People working beside a robot may be touched by its upper arm at up to 1 m/s, and this bumper softens the arm's edge. Measured from the point where the shoulder joint's axis crosses the arm's axis, its seat on the cast arm is a closed saddle: a half-round of about 70 mm radius about the joint axis, two flanks lying 51 to 65 mm to one side of the arm's axis, corners of 14 to 22 mm radius, and a crossing of the opposite, 66 mm radius side, leaning 13°, which lies between 114 and 144 mm along the arm at the level of the arm's axis and about 15 mm further along at the middle of that side. The seat lies 2.3 to 3 mm under the arm's outer skin, a step in the casting, about 1 mm high, stops the band's near edge, plastic shells begin 0.3 mm past its far edge and keep it from sliding off, and 400 are needed a year for indoor use with splashes.

A soft edge that follows a saddle has to bend into place, so the trim is a closed band moulded in TPU. It is stretched over the casting, and the shells then trap it, so it needs no screws or glue.

The inside is 0.4 mm tighter than the seat all round. On a 70 mm radius that is a stretch of about 0.6 %, enough to hold the band against the casting without straining it.

The section is a low ridge. It is about 4 mm thick in the middle, where it stands 1 mm proud of the arm's skin as drawn, and about 1.4 mm once it is stretched over the seat, and so touches first. It thins to 1.35 mm at the edge toward the bare casting and to 2.65 mm at the shells, where it is drawn flush with their skin and ends about 0.4 mm proud of it once stretched. TPU is soft enough to be peeled off the mould's core in spite of the closed shape.

The model, in CadQuery:

```python
"""Upper arm trim."""

import math
import cadquery as cq


class Sizes:
    """A named list of sizes."""

    def __init__(self, crease, rows, lip, ridge, edge):
        self.crease = crease
        self.rows = rows
        self.lip = lip
        self.ridge = ridge
        self.edge = edge


UPPER_ARM = Sizes(crease=(0.83, 0.86),
                  rows=((0, 75.5, 96, 1), (50, 72.5, 97, 1), (100, 69, 93, 0.92), (140, 69, 84, 0.62), (163, 68.5, 76, 0.36), (180, 65.5, 68, 0.12),
                        (193, 61.5, 61.5, 0), (213, 61.5, 61.5, 0)),
                  lip=(51, 114, 14, 13), ridge=(58, 128, 18, 13), edge=(65, 144, 22, 13))


def cos(degrees):
    return math.cos(math.radians(degrees))


def sin(degrees):
    return math.sin(math.radians(degrees))


def tan(degrees):
    return math.tan(math.radians(degrees))


def row_at(link, z, wall=0):
    """Half width, crown and fullness at z, on curves that never overshoot the rows, a wall's thickness under the skin."""
    rows = link.rows
    z = min(max(z, 0), rows[-1][0])
    rates = [[(v - u) / (b[0] - a[0]) for u, v in zip(a[1:], b[1:])] for a, b in zip(rows, rows[1:])]
    slopes = [(0, 0, 0), *([2 * p * q / (p + q) if p * q > 0 else 0 for p, q in zip(a, b)] for a, b in zip(rates, rates[1:])), (0, 0, 0)]
    k = max(i for i in range(len(rows) - 1) if rows[i][0] <= z)
    step = rows[k + 1][0] - rows[k][0]
    t = (z - rows[k][0]) / step
    values = []
    for a, b, p, q, less in zip(rows[k][1:], rows[k + 1][1:], slopes[k], slopes[k + 1], (wall, wall, 0)):
        square, cube = 3 * (b - a) - step * (2 * p + q), 2 * (a - b) + step * (p + q)
        values.append(a + step * p * t + square * t ** 2 + cube * t ** 3 - less * math.hypot(1, p + (2 * square * t + 3 * cube * t ** 2) / step))
    return values


def flank(link, z, wall):
    """The four control points (x, y) of the flank, from the widest line to the crease."""
    width, crown, full = row_at(link, z, wall)
    angle = 56
    handle = 4 / 3 * tan(angle / 4)
    circle = ((1, 0), (1, handle), (cos(angle) + handle * sin(angle), sin(angle) - handle * cos(angle)), (cos(angle), sin(angle)))
    oval = ((1, 0), (0.99, link.crease[1] - 0.22), (0.98, link.crease[1] - 0.15), link.crease)
    return [(width * (c[0] + full * (o[0] - c[0])), -crown * (c[1] + full * (o[1] - c[1]))) for c, o in zip(circle, oval)]


def half_width(link, y, z, wall):
    """x of the skin at y and z."""
    if y >= 0:
        return math.sqrt(max(row_at(link, z, wall)[0] ** 2 - y * y, 0))
    points, low, high = flank(link, z, wall), 0, 1
    for _ in range(40):
        t = (low + high) / 2
        x, level = (sum(w * p[i] for w, p in zip(((1 - t) ** 3, 3 * t * (1 - t) ** 2, 3 * t * t * (1 - t), t ** 3), points)) for i in (0, 1))
        low, high = (t, high) if level > y else (low, t)
    return x


def sewn(faces):
    return cq.Solid.makeSolid(cq.Shell.makeShell(faces)).fix()


def corner_points(edge, count=6):
    """(y, z) along the rounded corner of an L edge."""
    depth, z, radius, slant = edge
    centre_y = radius - depth
    centre_z = z + centre_y * tan(slant) - radius / cos(slant)
    return [(centre_y - radius * cos(a), centre_z + radius * sin(a)) for a in ((90 - slant) * k / count for k in range(count + 1))]


def shifted(edge, by):
    """An L edge moved toward the cover."""
    return (edge[0] + by, edge[1] + by / cos(edge[3]), edge[2] + by, edge[3])


def edge_curves(link, edge, inset):
    """An L edge as six curves that lie so far under the skin: round end, side, corner, belly, corner, side."""
    depth, z0, _, slant = edge
    bend = corner_points(edge)

    def spot(y, z):
        return cq.Vector(half_width(link, y, z, inset), y, z)

    def other(points):
        return [cq.Vector(-p.x, p.y, p.z) for p in points[::-1]]

    side = [spot(-depth, bend[0][1] * k / 10) for k in range(11)]
    corner = [spot(y, z) for y, z in bend]
    first = math.degrees(math.asin(bend[-1][0] / max(row_at(link, bend[-1][1], inset)[0], 1 - bend[-1][0])))
    belly = [corner[-1]]
    for k in range(1, 17):
        y = 0
        for _ in range(12):
            y = row_at(link, z0 + y * tan(slant), inset)[0] * sin(first + (90 - first) * k / 16)
        belly.append(spot(y, z0 + y * tan(slant)))
    belly[-1] = cq.Vector(0, belly[-1].y, belly[-1].z)
    round_end = cq.Edge.makeThreePointArc(other(side)[-1], cq.Vector(0, -depth, -side[0].x), side[0])
    splines = (side, corner, belly + other(belly)[1:], other(corner), other(side))
    return [round_end, *(cq.Edge.makeSpline(points) for points in splines)]


def facets(rings):
    return [cq.Face.makeRuledSurface(a, b) for one, two in zip(rings, rings[1:]) for a, b in zip(one, two)]


def band(link, *edges):
    """The closed band whose section has its corners on the (edge, inset) rings."""
    rings = [edge_curves(link, *e) for e in edges]
    return sewn(facets(rings + rings[:1]))


def trim_rings(arm):
    """The outer and the inner side of a bumper trim."""
    return ((arm.lip, 2), (arm.ridge, -1), (arm.edge, 0)), ((shifted(arm.lip, 0.3), 3.35), (arm.ridge, 3.05), (arm.edge, 2.65))


arm = UPPER_ARM

outer, inner = trim_rings(arm)
result = cq.Workplane(obj=band(arm, *outer, *inner[::-1])).clean()
```
